Outside the machine, a spring-loaded lock keeps the drive slots of our milling head in line. The sleeve is its sliding core, on a fixed pin of 17.99 mm.

Heights are from the top of the arm that holds the pin, with the lock up:

- Arm: a well 36 mm across and 2 mm deep, and in it a spring pocket 23 mm across, with its floor at -7.5.
- Spring: 22 mm outside, 35 mm free, 1.8 N/mm, 4.5 coils of 1.4 mm wire in all.
- Lock key: a plate with a 22.4 mm bore, from 11 to 14. A screw head holds it down 24.5 mm from the pin's axis, and its tip is 39.3 mm out.
- Jam nut: M22 x 1, from 14 to 20, clamps the key.
- Adjusting nut: M22 x 1, its lower end set from 20 to 25. It needs 8 mm of thread at the top setting.

The lock goes down 7 mm, until the sleeve meets the well's floor. The push may not pass 60 N. Coolant and chips reach it. Make 1,000 a year.

The spring pushes in line with the pin, but the screw head holds the key 24.5 mm to one side, so the sleeve wants to tilt. I give it 24 mm of bore on the pin. The side forces are then 33 N × 24.5 / 24 = 34 N, and 0.04 mm of play moves the key's tip by only 0.07 mm.

The underside has a recess for the spring, 23 mm across and 4 mm deep. At full travel it leaves the spring 9.5 mm, for (35 - 9.5) × 1.8 = 46 N. Without the recess there would be 5.5 mm, less than the 4.5 × 1.4 = 6.3 mm of the closed coils.

The flange is 34 mm across and 6 mm thick. It carries the key, enters the 36 mm well and lands on the floor round the spring pocket. The M22 x 1 thread ends at height 33, which gives the adjusting nut its 8 mm. The fine pitch leaves about 1.4 mm of wall under the thread.

I turn the sleeve from C45 and blacken it.

CAD program (build123d, mm):

```python
"""Lock sleeve. z = 0 is its underside, 5 mm above the arm's top with the lock up."""

from build123d import *

EDGE = 0.5  # usual chamfer
FIT = 0.03  # the bore's excess over the pin's nominal diameter
PIN_D = 18
SPRING_POCKET_D = 23
SLEEVE_D = 34
SLEEVE_FLANGE_T = 6
SLEEVE_L = 28
LOCK_THREAD = 22
SPRING_RECESS = 4


def half_section(*points):
    """Half section of a turned piece from (diameter, z) corners; a third number rounds the corner."""
    section = Face(Wire.make_polygon([(d / 2, 0, z) for d, z, *_ in points]))
    for d, z, radius in (point for point in points if len(point) == 3):
        section = section.fillet_2d(radius, [section.vertices().sort_by_distance((d / 2, 0, z))[0]])
    return section


with BuildPart() as sleeve:
    revolve(half_section(
        (PIN_D + FIT, SPRING_RECESS), (SPRING_POCKET_D, SPRING_RECESS), (SPRING_POCKET_D, 0),
        (SLEEVE_D - 2 * EDGE, 0), (SLEEVE_D, EDGE), (SLEEVE_D, SLEEVE_FLANGE_T - EDGE),
        (SLEEVE_D - 2 * EDGE, SLEEVE_FLANGE_T), (LOCK_THREAD, SLEEVE_FLANGE_T), (LOCK_THREAD, SLEEVE_L - 0.7),
        (LOCK_THREAD - 1.4, SLEEVE_L), (PIN_D + FIT, SLEEVE_L)), Axis.Z)

result = sleeve.part
```
